At the top of a pool cleaner a pipe has to take the suction hose and turn freely, so that the hose can untwist. From its lower end face as zero, it runs on a washer with a 33.2 mm bore and a guide of 39.4 mm bore, 5 mm high. A hand nut surrounds it: 51.2 mm bore up to a shoulder at 13.15 mm, which narrows to 48.5 mm, then springy fingers that close to 37.4 mm at 48.65 mm. The nut is slipped on from the hose end and must stay with the pipe. A fixed inner pipe, 27.4 mm outside, reaches up to 181 mm, and water must pass between the two. Four lugs on the inner pipe, 7 mm wide and 30.9 mm across, centre it in the bore between 144 and 152 mm. The hose has a soft cuff of 38 mm bore. Suction is 0.3 bar, outdoors in chlorinated water and sun. Wet hands must be able to hold it while the hose goes on. 40,000 a year.

Two bearings guide the pipe. Its 38.8 mm end runs in the washer with 0.3 mm of play, and its 37 mm barrel in the nut's fingers with 0.2 mm. A flange 50.6 mm across sits under the nut's shoulder with 0.5 mm of end play, so the hose cannot pull the pipe out. A 40 mm collar just above the fingers keeps the nut from sliding back up.

The pipe is 241 mm long and injection moulded in ASA, with two halves outside and one long core. The core needs draft, so the bore runs from 33.3 mm at the bottom to 30.4 mm at the hose. At the inner pipe's end that still leaves a gap of 1.9 mm all round. At the inner pipe's lugs the bore is 31.5 mm, which leaves 0.3 mm a side for the outer pipe to turn round them, and the water passes between them.

The hose end starts at 35 mm to lead the cuff on, then grows from 38.2 to 39 mm over 34 mm, which stretches the cuff by 0.2 to 1 mm. Eight ribs, 1.5 mm high, give wet hands a hold. They match the collar's 40 mm, so the nut's fingers pass them.

The part in CadQuery (millimetres):

```python
"""Outer pipe. A station is a distance up the cleaner's tube; the pipe's lower end face, z = 0, is at station 191.35."""

import math
import cadquery as cq

LONG_CORE_DRAFT = 0.35
SEAT_STATION = 177
EAR_T = 2
LOCATOR_T = 3
LOCATOR_PLAY = 0.15
PILOT_H = 1.2
WASHER_T = 2.5
WASHER_DOME = 5.5
NUT_BASE_STATION = 208.4
NUT_TOP_STATION = 240
NUT_SHOULDER_STATION = 204.5
OUTER_R = 18.5
FLARE_R = 20
FLARE_L = 9
HOSE_STATION, HOSE_L, HOSE_GRIP_L, HOSE_ROOT_D, HOSE_GRIP_D, HOSE_TIP_D = 378, 54, 34, 39, 38.2, 35
GRIPS, GRIP_STATIONS, GRIP_L, GRIP_W, GRIP_H = 4, (254, 273), 15, 4.5, 1.5
DIMPLE_STATION, DIMPLE_D, DIMPLE_PIP_D, DIMPLE_DEPTH = 298, 9, 3, 0.7
OUTLET_BORE_R, OUTER_FLANGE_R, OUTER_FLANGE_T, JOURNAL_R, GATE_FLAT_R = 15.2, 25.3, 3, 19.4, 24.8
END_PLAY = 0.5
WASHER_STATION = SEAT_STATION + EAR_T
LOCATOR_STATION = WASHER_STATION + PILOT_H
WASHER_DOME_STATION = LOCATOR_STATION + LOCATOR_T + LOCATOR_PLAY
NUT_STATION = WASHER_DOME_STATION + WASHER_T
OUTER_STATION = NUT_STATION + WASHER_DOME


def slope(degrees):
    return math.tan(math.radians(degrees))


def half_section(points, origin=0):
    """The wire of (radius, station) points, for a revolve about z; a third number rounds that corner. origin is the station of z = 0."""
    outline = cq.Wire.makePolygon([cq.Vector(p[0], 0, p[1] - origin) for p in points], close=True)
    face = cq.Face.makeFromWires(outline)
    for r, station, radius in (p for p in points if len(p) == 3):
        corner = cq.Vector(r, 0, station - origin)
        face = face.fillet2D(radius, [min(face.Vertices(), key=lambda v: (v.Center() - corner).Length)])
    return face.outerWire()


def outer_bore(station):
    return OUTLET_BORE_R + (HOSE_STATION + HOSE_L - station) * slope(LONG_CORE_DRAFT)


def make_outer_pipe():
    end, flange, flare = HOSE_STATION + HOSE_L, NUT_SHOULDER_STATION - END_PLAY, NUT_TOP_STATION + END_PLAY
    journal = [(outer_bore(OUTER_STATION), OUTER_STATION), (JOURNAL_R - 0.5, OUTER_STATION), (JOURNAL_R, OUTER_STATION + 0.6), (JOURNAL_R, flange - OUTER_FLANGE_T, 0.6),
               (OUTER_FLANGE_R, flange - OUTER_FLANGE_T + 0.3), (OUTER_FLANGE_R, flange), (OUTER_R, flange + 0.3, 1.5)]
    collar = [(OUTER_R, flare - 0.1, 0.4), (FLARE_R, flare), (FLARE_R, flare + 0.8), (OUTER_R, flare + FLARE_L * 0.6, 20)]
    hose = [(OUTER_R, HOSE_STATION - 1), (HOSE_ROOT_D / 2, HOSE_STATION), (HOSE_GRIP_D / 2, HOSE_STATION + HOSE_GRIP_L, 60), (HOSE_TIP_D / 2, end - 0.6), (HOSE_TIP_D / 2 - 0.5, end), (OUTLET_BORE_R, end)]
    pipe = (
        cq.Workplane("XZ")
        .newObject([half_section(journal + collar + hose, OUTER_STATION)])
        .toPending()
        .revolve(360, (0, 0, 0), (0, 1, 0))
    )
    # A flat on the flange keeps the gate's stub clear of the nut
    flat = (
        cq.Workplane("XY")
        .polyline([(GATE_FLAT_R, 0), (GATE_FLAT_R - 0.2, -8), (OUTER_FLANGE_R + 1, -8), (OUTER_FLANGE_R + 1, 8), (GATE_FLAT_R - 0.2, 8)])
        .close()
        .extrude(NUT_BASE_STATION - OUTER_STATION)
    )
    pipe = pipe.cut(flat)
    # Grip ribs
    ribs = (
        cq.Workplane("YZ")
        .workplane(offset=OUTER_R - 0.5)
        .pushPoints([(0, station + GRIP_L / 2 - OUTER_STATION) for station in GRIP_STATIONS])
        .rect(GRIP_W, GRIP_L)
        .extrude(GRIP_H + 0.5, taper=1)
    )
    for k in range(GRIPS):
        pipe = pipe.union(ribs.rotate((0, 0, 0), (0, 0, 1), k * 360 / GRIPS))
    # Round dimple above one row of ribs
    dimple = (
        cq.Workplane("XZ", origin=(0, OUTER_R - DIMPLE_DEPTH, DIMPLE_STATION - OUTER_STATION))
        .circle(DIMPLE_D / 2)
        .circle(DIMPLE_PIP_D / 2)
        .extrude(-2 * DIMPLE_DEPTH)
    )
    return pipe.cut(dimple)


result = make_outer_pipe()
```
